The floor of a robot mop's 0.3 l water tank, which also carries a magnetic mop plate. 50,000 a year.

Datum: robot's vertical axis, x rearward; heights from the floor.

- The upper tank, of smoked polycarbonate, joins it for good and watertight at height 22. There the tank reaches from x = 105.3 to radius 160, within y ±119.3.
- A dust box fills x below 121.7 within y ±59.8, its rear corners rounded to 24.
- Water leaves through felt plugs, 9 mm across and 3 long, at (135, ±48) and (141, 0). Their undersides are at 5.7, inside 11.9 mm bores of the mop plate.
- Magnets 8 x 3 at (118, ±78) meet the plate's magnets at height 7.5 and must stay dry.
- The plate's floor is at 4.9; its rim, of inner radius 157, rises to 16.5.
- Without the plate, the robot's tail slides on this part with up to 10 N.

A watertight joint for life means welding, and welding wants the same plastic on both sides. So this is polycarbonate, injection moulded as a tray that wraps round the dust box and parted at the weld. The weld is ultrasonic, and a flat rim would melt unevenly, so that the joint couldn't be trusted to hold water. The 1.8 mm rim therefore has a pointed ridge along its middle, all the way round, 0.5 high and 0.6 wide at its foot. It melts to a film less than 0.1 thick, so the upper tank still sits at height 22.

Walls are 1.8 mm and the underside lies at height 8.7. The outer wall steps in to a radius of about 157 low down, so the mop plate's rim fits outside it.

Three outlet bosses reach down into the plate's bores. The felt plugs, 9 mm, are pressed into 8 mm seats and stand 0.3 below the bosses. A 3 mm hole above each lets the water in.

The magnets sit in pockets open from below, with 1.8 mm of plastic between them and the tank's water. That leaves their lower faces bare to a plate put back wet, so once glued in they get a coat of epoxy lacquer, about 0.05 thick, over face and joint. The lacquer is free of solvent, which could crack the polycarbonate, and it sets the plate only 0.05 lower.

For running without the mop there are two rounded skids at y ±22. They end at height 5.3, lower than the outlets, so the plugs do not scrape, and 0.4 above the plate's floor.

The part in FreeCAD (millimetres):

```python
"""Tank base. The floor under the robot lies at z = 25, so a height from the floor is z - 25."""

import math

import FreeCAD as App
import Part
from FreeCAD import Vector

R = 160
SEAM = 50.5
DRAFT = 0.6
CORNER = 1
SHOULDER = 93
SHOULDER_R = 159
BOND = 0.1
BIN_X, BIN_Y, BIN_BACK, BIN_CORNER, WING_X, WING_Y = 60.7, 62.1, 124, 26, 105.3, 119.3
WELD_Z = 47
RIDGE_W, RIDGE_H, RIDGE_LEAN = 0.6, 0.5, 29  # the ridge that melts in the weld; the lean of its flanks leaves a tip 0.05 wide
TANK_FOOT, TANK_WALL = 33.7, 1.8  # the tank holds 0.3 l
WICKS = [(135, -48), (141, 0), (135, 48)]
WICK_SEAT = 8
WICK_L = 3
WICK_TOP = TANK_FOOT
SKID = (140, 152, 22)
SKID_Z = 30.3
MOP_Z = (27.5, 41.5)
MAGNETS, MAGNET_D, MAGNET_T, MAGNET_Z = [(118, 78)], 8, 3, 32.5
LEFT, RIGHT = -1, 1
SIDES = (LEFT, RIGHT)


def both(points):
    """Each point on the left and on the right side."""
    return [(x, side * y) for x, y in points for side in SIDES]


def outside(z):
    """Radius of the robot's side wall, which is R at z = SEAM and shrinks upward."""
    return R - (R - SHOULDER_R) * (z - SEAM) / (SHOULDER - SEAM)


def outline(*corners):
    """A polygon in x and z; a third number rounds that corner."""
    points = [Vector(c[0], 0, c[1]) for c in corners]
    count = len(points)
    bends = []
    for i, corner in enumerate(corners):
        p = points[i]
        if len(corner) > 2:
            radius = corner[2]
            a = (points[i - 1] - p).normalize()
            b = (points[(i + 1) % count] - p).normalize()
            half = a.getAngle(b) / 2
            reach = radius / math.tan(half)
            middle = (a + b).normalize() * (radius / math.sin(half) - radius)
            bends.append((p + a * reach, p + middle, p + b * reach))
        else:
            bends.append((p,))
    edges = []
    for i, bend in enumerate(bends):
        if len(bend) > 1:
            edges.append(Part.Arc(*bend).toShape())
        edges.append(Part.LineSegment(bend[-1], bends[(i + 1) % count][0]).toShape())
    return Part.Face(Part.Wire(edges))


def narrowing(z0, z1, draft):
    """How far a drafted side moves inward from z0 to z1."""
    return abs(z1 - z0) * math.tan(math.radians(draft))


def block(x0, x1, y0, y1, z0, z1, draft=DRAFT):
    """A rectangular prism from z0 to z1 that narrows by its draft on the way."""
    def rect(inset, z):
        a, b, c, d = x0 + inset, x1 - inset, y0 + inset, y1 - inset
        return Part.makePolygon([Vector(a, c, z), Vector(b, c, z), Vector(b, d, z), Vector(a, d, z), Vector(a, c, z)])

    return Part.makeLoft([rect(0, z0), rect(narrowing(z0, z1, draft), z1)], True, True)


def pegs(d, points, z0, z1, draft=DRAFT):
    """Round pegs from z0 to z1 that narrow by their draft on the way."""
    tip = d / 2 - narrowing(z0, z1, draft)
    return [Part.makeCone(d / 2, tip, abs(z1 - z0), Vector(x, y, z0), Vector(0, 0, z1 - z0)) for x, y in points]


def holes(d, points, z0, z1):
    """Straight holes, without draft."""
    return [Part.makeCylinder(d / 2, z1 - z0, Vector(x, y, z0)) for x, y in points]


def turned(*profile):
    """A profile (radius, z) revolved about the z axis, with its seam at the back, on -x."""
    face = outline(*[(-c[0], *c[1:]) for c in profile])
    return face.revolve(Vector(0, 0, 0), Vector(0, 0, 1), 360)


def rounded(solid, z, radius=CORNER):
    """The solid with its edges at the height z rounded."""
    return solid.makeFillet(radius, [e for e in solid.Edges if abs(e.CenterOfMass.z - z) < 0.001])


def dust_plan(inset, z):
    x0, x1, y, r = BIN_X + inset, BIN_BACK - inset, BIN_Y - inset, BIN_CORNER - inset
    k = r * math.sqrt(0.5)
    a, b = Vector(x0, -y, z), Vector(x1 - r, -y, z)
    c, d = Vector(x1, r - y, z), Vector(x1, y - r, z)
    e, f = Vector(x1 - r, y, z), Vector(x0, y, z)
    return Part.Wire([
        Part.LineSegment(a, b).toShape(),
        Part.Arc(b, Vector(x1 - r + k, r - y - k, z), c).toShape(),
        Part.LineSegment(c, d).toShape(),
        Part.Arc(d, Vector(x1 - r + k, y - r + k, z), e).toShape(),
        Part.LineSegment(e, f).toShape(),
        Part.LineSegment(f, a).toShape(),
    ])


def dust_room(inset, z0, z1, draft=DRAFT):
    """The room of the dust bin, which narrows by its draft from z0 to z1."""
    return Part.makeLoft([dust_plan(inset, z0), dust_plan(inset + narrowing(z0, z1, draft), z1)], True, True)


def weld_ridge():
    """The ridge along the middle of the rim, all the way round."""
    top = WELD_Z + RIDGE_H

    def within(inset, lean):
        r = outside(WELD_Z) - inset
        room = turned((0, WELD_Z), (r, WELD_Z), (r - narrowing(WELD_Z, top, lean), top), (0, top))
        room = room.common(block(WING_X + inset, R + 10, -R - 10, R + 10, WELD_Z, top, lean))
        return room.cut(dust_room(2.15 - inset, WELD_Z, top, -lean))  # the tray's 2 has grown to 2.15 here by its draft

    return within((TANK_WALL - RIDGE_W) / 2, RIDGE_LEAN).cut(within((TANK_WALL + RIDGE_W) / 2, -RIDGE_LEAN))


def make_tank_base():
    def tray(inset, floor):
        solid = turned((0, floor), (R - 3.3 - inset, floor), (R - 3 - inset, 42.4 + inset / 2, CORNER), (R - 0.3 - inset, 45.2 + inset / 2), (outside(WELD_Z) - inset, WELD_Z), (0, WELD_Z))
        solid = solid.common(block(WING_X + inset, R + 10, inset / 2 - WING_Y, WING_Y - inset / 2, WELD_Z + 0.01, TANK_FOOT - 1))
        return solid.cut(dust_room(2 - inset, TANK_FOOT - 1, WELD_Z + 1)).Solids[0]

    floor, (x0, x1, y) = TANK_FOOT + TANK_WALL, SKID
    base = tray(0, TANK_FOOT).cut(rounded(tray(TANK_WALL, floor), floor))
    base = base.fuse(weld_ridge()).removeSplitter()

    # Outlets, magnet seats and skids
    outlets = pegs(WICK_SEAT + 3.4, WICKS, floor - 1, WICK_TOP - WICK_L + 0.3)
    seats = pegs(MAGNET_D + 3.2, both(MAGNETS), floor - 1, MAGNET_Z + MAGNET_T + TANK_WALL)
    seats += pegs(MAGNET_D + 3.2, both(MAGNETS), floor - 1, MAGNET_Z + 0.1)
    skid = outline((x0 - 4, floor - 1), (x0 + 3, SKID_Z, 4), (x1 - 2, SKID_Z, 2), (x1 + 1, floor - 1)).extrude(Vector(0, R, 0))
    skid = skid.common(block(0, R, y - 1.2, y + 1.2, floor, SKID_Z - 1))
    skids = [skid, skid.mirror(Vector(0, 0, 0), Vector(0, 1, 0))]
    base = base.fuse(outlets + seats + skids).removeSplitter()

    base = base.cut(pegs(WICK_SEAT, WICKS, WICK_TOP - WICK_L, WICK_TOP, 1))
    base = base.cut(holes(3, WICKS, MOP_Z[0], floor + 1))
    base = base.cut(holes(MAGNET_D + BOND, both(MAGNETS), MAGNET_Z, MAGNET_Z + MAGNET_T))  # once glued in, the magnets are lacquered over face and joint
    return base.removeSplitter()


result = make_tank_base()
Part.show(result)
```
